The fuel tank of our small unmanned aircraft stands on a 2 mm plywood floor that needs two identical cross supports under it. Measure from the floor's top on the centre line.

- The floor's underside is 2 mm down.
- Two upright side frames, 2 mm thick, have their middles 55 mm to each side. Where a support crosses, each has a patch of wood 10 mm long fore and aft that reaches 16 mm down. You may cut an opening there; leave 3 mm of wood beside and below it.
- The support goes in from the side, after both frames stand, and is bonded.
- The tank presses on the floor 20 to 25 mm out on each side.

Full, the tank weighs 0.48 kg. At 4 g that is 19 N, so allow 10 N a support. Petrol may drip on it. We need 120 a year.

The tank puts 5 N on each side of the bearer, about 32.5 mm in from the frame, so the bending moment is 162 N mm. A strip of 2 mm birch plywood on edge, 10 mm high, has a section modulus of 33 mm³ and sees 5 MPa. Laid flat, the same strip would see 24 MPa and bend 25 times as far.

It has to slide through both frames, so it is a plain strip without shoulders. At 116 mm long it stands 2 mm out of each frame, which leaves an edge for a fillet of glue. Its top lies against the floor's underside and is bonded there too. The bottom edge is 12 mm below the datum, which leaves 4 mm of frame under it.

The strip is laser-cut with 1 mm corners, so it starts easily into the openings, and varnished against petrol.

CAD program (build123d, mm):

```python
"""Tank bearer. It stands on edge under the floor, through a mortise in each side frame.

Drawn lying flat: x across the aircraft from the centre line, y up from the floor's top, z through the plywood."""

from build123d import *

PLY = 2
BEARER = (116, 10)


def band(x=(-999, 999), y=(-999, 999), r=0, mode=Mode.ADD):
    """A rectangle between limits, with round corners."""
    with Locations((sum(x) / 2, sum(y) / 2)):
        size = [max(v) - min(v) for v in (x, y)]
        return RectangleRounded(*size, r, mode=mode) if r else Rectangle(*size, mode=mode)


with BuildPart() as bearer:
    with BuildSketch():
        band((-BEARER[0] / 2, BEARER[0] / 2), (-PLY - BEARER[1], -PLY), 1)
    extrude(amount=PLY)

result = bearer.part
```
